- Needed: 400 a year, one in each hand-turned feedthrough.
- Task: let an M4 thumbscrew clamp a knob to a fixed stainless rim without pushing on the knob's bearings. The screw presses the rim's outer face with 220 N, and this part takes the reaction behind the rim.
- Datum: the rim's outer face, positive toward the user.
- Rim: 31 diameter, from -2 to 0. Behind it, down to -6, the diameter is 25.
- Knob: end wall from 0.5 to 7.5, with a 10 H7 hole whose axis lies 14 from the centre. Inside the knob the bore is 38.6.
- The screw lies on the hole's axis.
- Open, the part turns with the knob and must clear the rim on every side. Locked, it passes 70 N sideways to the knob.
- Air, 150 °C bake. It must not seize on the rim.

If the screw were threaded into the knob, its 220 N would pass through the knob to its bearings. This shoe keeps the force to itself: it slides in the knob's hole, so tightening the screw draws its jaw up behind the rim.

It is a 9.96 brass plug, 12.5 long, turned from C360 and nickel plated. Brass does not gall on the stainless rim. The round form fits a reamed hole and passes the sideways load.

The mouth is milled 3 high for the 2 mm rim, which leaves room to float. Its back stands 0.4 outside the rim. The jaw below is 2.8 thick and cut back to stay 0.8 clear of the 25 mm waist. It overlaps the rim by 2.2 mm. With the shoe centred, the jaw stands 0.2 off the rim.

Above the mouth, 6.7 mm of M4 thread holds the screw. The shoe ends flush with the knob.

The part in CadQuery (millimetres):

```python
"""Lock shoe. Its mouth opens toward +x, the knob's centre, over the rim.

The z axis is that of the knob's hole and points toward the user.
z = 0 is the jaw's far end; with the shoe centred, the rim's outer face lies at z = 5.
"""

import cadquery as cq

EDGE = 0.3
RIM_D = 31
RIM_T = 2
WAIST_D = 25
RIM_GAP = 0.5
BODY_L = 125
KNOB_END_T = 7
LOCK_D = 4
LOCK_R = 14
SHOE_BORE, SHOE_D, JAW_T, MOUTH = 10, 9.96, 2.8, 3
LOCK_GAP, SHOE_CLEAR = 0.2, 0.4  # open, tip and jaw stand LOCK_GAP off the rim's faces
FLOOR_AT = BODY_L - KNOB_END_T
SLEEVE_END = FLOOR_AT - RIM_GAP
SHOE_AT = SLEEVE_END - RIM_T - LOCK_GAP - JAW_T
SHOE_L = BODY_L - SHOE_AT
MOUTH_X, JAW_X = LOCK_R - RIM_D / 2 - SHOE_CLEAR, LOCK_R - WAIST_D / 2 - 2 * SHOE_CLEAR

corner = (False, True, False)
mouth = cq.Workplane("XY", origin=(MOUTH_X, 0, JAW_T)).box(SHOE_BORE, SHOE_BORE, MOUTH, centered=corner)
jaw = cq.Workplane("XY", origin=(JAW_X, 0, 0)).box(SHOE_BORE, SHOE_BORE, JAW_T, centered=corner)

shoe = (
    cq.Workplane("XY")
    .circle(SHOE_D / 2)
    .extrude(SHOE_L)
    .faces(">Z")
    .edges()
    .chamfer(EDGE)
    .cut(mouth)
    .cut(jaw)
    .faces(">Z")
    .workplane(origin=(0, 0, SHOE_L))
    .hole(LOCK_D, SHOE_L - JAW_T - MOUTH)
)

result = shoe
```
